This panel closes the back of a rack controller and carries its connections; 150 a year. From behind, in mm: y right of the middle, z up from 4 below the chassis.

The chassis seat is 420 wide, with 6-32 nuts at (±201.5,22/104) and (0,12.5). A cover lies above at z 127; its 6-32 screw comes down at y 0, 9.5 forward of the seat. The chassis's top lips leave y ±194 free.

On z 60: round shells of 15.88 at y -99.5 (3 mm rivets 18.26 square), 28.58 at -141 (26.97) and 34.93 at -17.5 (31.75), a 28 socket at 26.5 (two rivets, 38.1 apart, upright), a 12.7 fuse holder, 11.9 over upright flats, at -68.5, and 6.35 toggle bushings, 5.8 over the right-hand flat, at -173 and 65.

Inward M4 studs at (-100,30), (-165,30) and (-125,108) take earths and a cable clip. Loads come from handling plugs.

Nearly all the work here is holes, so I laser-cut the panel from 1.5 mm 5052-H32 and give it a single bend.

The plate is 418 mm wide, 1 mm inside the chassis on each side, and runs from z 5 to z 127. Its top edge turns forward as a 19 mm lip, which stiffens it and gives the cover's middle screw a place: a 4.75 mm hole for a clinch nut. The lip spans y ±192, and a relief slot 2 mm wide and 5 mm deep at each end goes past the 3 mm bend zone, so the corner doesn't tear.

Round shells and the socket get 0.6 mm over their diameter. The fuse holder and toggles get flatted holes, so they can't turn when their nuts are tightened. The studs are self-clinching, and their flush heads take the nuts' pull without standing proud. They get plain 4 mm holes, into which the press sinks the heads: 5.9 mm countersinks would remove the metal that has to grip the studs, two of which carry earths. Panel screws pass 4.8 mm holes to take up scatter.

CAD program (build123d, mm):

```python
"""Rear panel, lying with its outside up: x is to the right seen from behind, y is up from 4 below the chassis, z = 0 is the outer face."""

from build123d import *

T, BEND_R = 1.5, 1.5
HALF_W, DEPTH, FLOOR_Z, TOP_Z = 210, 265, 4, 127  # outer faces of the chassis
LIP_INSET = 8.5
CORNER_R = 1
CUT_PLAY = 0.3
REAR_LIP_Y = 192
REAR_Y = 209
REAR_Z = 5
REAR_LIP = 19
RELIEF = (2, 5)
COVER_SCREWS = [(x, s * (HALF_W - LIP_INSET)) for x in (20, 246.5) for s in (-1, 1)] + [(255.5, 0)]
REAR_SCREWS = [(s * (HALF_W - LIP_INSET), z) for s in (-1, 1) for z in (22, 104)] + [(0, FLOOR_Z + LIP_INSET)]
ROW_Z = 60
REAR_TOGGLES = [(-173, ROW_Z), (65, ROW_Z)]  # mains, gauge heater
FUSE, OCTAL = (-68.5, ROW_Z), (26.5, ROW_Z)
REAR_STUDS = [(-100, 30), (-165, 30), (-125, 108)]  # protective earth, bond to the chassis, mains cable clip; the press sinks their heads into plain holes
FUSE_D = 12.7
FUSE_FLATS = 11.9
OCTAL_D = 28
OCTAL_EARS = 38.1
MAINS = dict(at=(-99.5, ROW_Z), d=15.88, tpi=24, length=14.3, flange=25.4, holes=18.26, pin=1.6, rings=[(2.8, 3)])  # 10SL-3P
VALVES = dict(at=(-141, ROW_Z), d=28.58, tpi=18, length=19, flange=34.9, holes=26.97, pin=1.6, rings=[(7.5, 8), (2.5, 2)])  # 18-1S
HOST = dict(at=(-17.5, ROW_Z), d=34.93, tpi=18, length=19, flange=41.3, holes=31.75, pin=1.6, rings=[(9, 8), (0, 1)])  # 22-20P
REAR_BUSH_D = 6.35
BUSH_FLAT = 5.8
FLAT_PLAY = 0.2
COVER_HOLE = 4.8
CLINCH_D = 4.75
RIVET_HOLE = 3.2
STUD_D = 4
CUT = Mode.SUBTRACT
RIVETS = [(s["at"][0] + i * s["holes"] / 2, ROW_Z + j * s["holes"] / 2) for s in (MAINS, VALVES, HOST) for i in (-1, 1) for j in (-1, 1)]
RIVETS += [(OCTAL[0], ROW_Z + j * OCTAL_EARS / 2) for j in (-1, 1)]


def folded(*corners):
    """Section of bent sheet, from the corners of its middle line."""
    with BuildSketch() as section:
        with BuildLine():
            FilletPolyline(*corners, radius=BEND_R + T / 2)
        trace(line_width=T)
    return section.sketch


def double_d(diameter, flats):
    with BuildSketch() as section:
        Circle(diameter / 2)
        Rectangle(flats, diameter, mode=Mode.INTERSECT)
    return section.sketch


def flatted_bush(play=0):
    with BuildSketch() as section:
        Circle((REAR_BUSH_D + play) / 2)
        with Locations((BUSH_FLAT - (REAR_BUSH_D - play) / 2, 0)):
            Rectangle(REAR_BUSH_D, REAR_BUSH_D, align=(Align.MIN, Align.CENTER), mode=CUT)
    return section.sketch


def rear_cutouts():
    with BuildSketch() as holes:
        for places, d in ((REAR_SCREWS, COVER_HOLE), (RIVETS, RIVET_HOLE), ([OCTAL], OCTAL_D + 0.6), (REAR_STUDS, STUD_D),
                          *[([shell["at"]], shell["d"] + 0.6) for shell in (MAINS, VALVES, HOST)]):
            with Locations(places):
                Circle(d / 2)
        with Locations(FUSE):
            add(double_d(FUSE_D + CUT_PLAY, FUSE_FLATS + CUT_PLAY))
        with Locations(REAR_TOGGLES):
            add(flatted_bush(FLAT_PLAY))
    return holes.sketch


with BuildPart() as part:
    with BuildSketch(Plane.YZ):  # the lip under the cover
        add(folded((REAR_Z, -T / 2), (TOP_Z - T / 2, -T / 2), (TOP_Z - T / 2, -REAR_LIP)))
    extrude(amount=REAR_LIP_Y, both=True)
    with BuildSketch() as ends:  # with bend reliefs
        with Locations((REAR_LIP_Y, REAR_Z)):
            Rectangle(REAR_Y - REAR_LIP_Y, TOP_Z - REAR_Z, align=Align.MIN)
        fillet(ends.vertices().group_by(Axis.X)[-1], CORNER_R)
        with Locations((REAR_LIP_Y + RELIEF[0] / 2, TOP_Z)):
            SlotOverall(2 * RELIEF[1], RELIEF[0], rotation=90, mode=CUT)
        mirror(about=Plane.YZ)
    extrude(amount=-T)
    extrude(rear_cutouts(), amount=-T, mode=CUT)
    with Locations(Pos(0, TOP_Z, COVER_SCREWS[4][0] - DEPTH - T) * Rot(X=-90)):
        Hole(CLINCH_D / 2, T)

result = part.part
```
